- Closes the foot of a hollow post, so that the post can be screwed to a sheet metal housing from inside. Two posts carry a sensor bridge on a field robot.
- Post: aluminium tube, 50 x 70 mm outside, 3 mm wall, 3 mm inner corner radius.
- Datum: the post's axis, at its lower end. M8 x 20 screws come up at 22.5 mm either side along the 70 mm direction, through 5.5 mm of sheet and backing plate.
- A cable grommet stands up in the middle, 21.6 across and 3 high.
- Load: half of a 6 kg bridge, most of it 225 mm above the joint, jolted on rough ground.
- The post's inside can't be reached.
- 60 a year.

No nut can be held inside the post, so the plug itself must carry the threads. A 12 mm plate of 5052 aluminium gives M8 one and a half diameters, which suits a soft metal, and it welds to the aluminium tube. The screws reach 14.5 mm in, so the whole thickness is used.

It is cut by laser to 43.6 x 63.6 mm with 3 mm corners, 0.2 mm clear of the tube's inside all round, and welded in flush with the post's end. The two threads are tapped afterwards, so the weld's heat doesn't distort them.

The lower edge has a bevel of 2.5 mm at 45 degrees all round, as a groove for the weld. Without it the weld would stand proud under the post, or be lost when it is dressed flush; a bevel of 3 mm would bring the 3 mm corners to a point. The tube's inside and the laser's cut each vary by more than 0.05 mm, so with only that much room a side many plugs wouldn't go in. Measure the tubes first, and cut the plug 0.4 mm smaller than the tightest each way, which is 43.6 x 63.6 mm for a tube true to size.

A 23 mm hole in the middle clears the grommet and passes the cables. It leaves 7 mm of metal to each screw hole, and the screw holes leave more than 5 to the ends, or 2.8 at the lower face, where the weld fills the bevel.

The model, in build123d:

```python
"""Post plug."""

from build123d import *

SIDES = (1, -1)
PLATE = 12
POST = (50, 70)
POST_SCREW_Y = 22.5
GROMMET_D = 20
PLAY = 0.4  # each way, under the tightest tube measured
WELD_GROOVE = 2.5  # less than the corners' radius
X, Y, Z, ORIGIN = Vector(1, 0, 0), Vector(0, 1, 0), Vector(0, 0, 1), Vector(0, 0, 0)
ADD, CUT = Mode.ADD, Mode.SUBTRACT
STANDING = (Align.CENTER, Align.CENTER, Align.MIN)


def facing(at, way, across=None):
    """The plane through at that looks along way."""
    way = Vector(way).normalized()
    across = Vector(across) if across is not None else Y if abs(way.X) > 0.9 else X
    return Plane(Vector(at), x_dir=(across - way * across.dot(way)).normalized(), z_dir=way)


def pad(plane, length, width, depth, r=0, spots=((0, 0),), mode=ADD):
    """Rectangles with corner radius r, or slots if r is half their width, extruded from a plane."""
    with BuildSketch(plane) as sketch:
        with Locations(*spots):
            SlotOverall(length, width) if 2 * r == width else RectangleRounded(length, width, r) if r else Rectangle(length, width)
    extrude(sketch.sketch, amount=depth, dir=plane.z_dir, mode=mode)


def bosses(spots, way, d, length, mode=ADD):
    with Locations(*[facing(spot, way).location for spot in spots]):
        Cylinder(d / 2, length, align=STANDING, mode=mode)


def holes(spots, way, d, depth):
    bosses(spots, way, d, depth, CUT)


with BuildPart() as part:
    pad(Plane.XY, POST[0] - 6 - PLAY, POST[1] - 6 - PLAY, PLATE, 3)
    chamfer(part.faces().sort_by(Axis.Z)[0].edges(), WELD_GROOVE)  # the weld fills it, and is dressed flush
    holes([(0, s * POST_SCREW_Y, 0) for s in SIDES], Z, 8, PLATE)
    holes([ORIGIN], Z, GROMMET_D + 3, PLATE)

result = part.part
```
